Two cross pins fix a plastic connector inside the PA6 sleeve of an outdoor socket, and together they take 200 N along the plug in either direction. Each passes through a 3.4 mm hole in the upper sleeve wall, a 3.7 mm hole in the connector and a 3.4 mm hole in the lower wall. The walls are 1.6 to 1.8 mm thick, and the sleeve measures 19.6 mm over its outside at one pin and 20.3 mm at the other. The sleeve, with the pins in it, has to pass through a wall opening 25 mm high, centred on it. The pins go in from above, must not work loose on the road, and may see salt water; 40,000 are needed a year.

Salt water points to stainless 316, and 40,000 a year to heading from wire. A shank of 3.5 mm presses into the 3.4 mm sleeve holes and passes freely through the connector. The knurl that grips the upper wall, under the head, is drawn plain.

The head, 5.5 mm across and 1.1 mm high, sets the depth. The shank is 21.5 mm long, so it comes out of the lower wall by 1.2 mm at the wider place and 1.9 mm at the narrower. The full diameter therefore bears through nearly all of the lower wall, and head and tip stay inside the 25 mm opening.

The nose narrows to 3.0 mm over 1.5 mm and is rounded, so it finds the second hole without cutting it.

Strength is no issue: 100 N per pin over two shear planes of 9.6 mm² is 5 MPa. The holes set the diameter.

The model, in CadQuery:

```python
"""Retaining pin. Pressed in up to its head, through the connector and both walls of the sleeve"""

import cadquery as cq

PIN_NOSE = 1.5
PIN_TAPER = 0.25
RETAINER_D = 3.5
RETAINER_L = 21.5
RETAINER_HEAD = (5.5, 1.1)


def pin_shank(diameter, length):
    """A shank that ends in a tapered, rounded nose."""
    return (
        cq.Workplane("XZ")
        .polyline([
            (0, 0),
            (0, -length),
            (diameter / 2 - PIN_TAPER, -length),
            (diameter / 2, PIN_NOSE - length),
            (diameter / 2, 0),
        ])
        .close()
        .revolve(360, (0, 0, 0), (0, 1, 0))
        .faces("<Z")
        .edges()
        .fillet(0.6)
    )


head = (
    cq.Workplane("XY")
    .circle(RETAINER_HEAD[0] / 2)
    .extrude(RETAINER_HEAD[1])
    .edges("%CIRCLE")
    .fillet(0.4)
)

pin = pin_shank(RETAINER_D, RETAINER_L).union(head)

result = pin
```
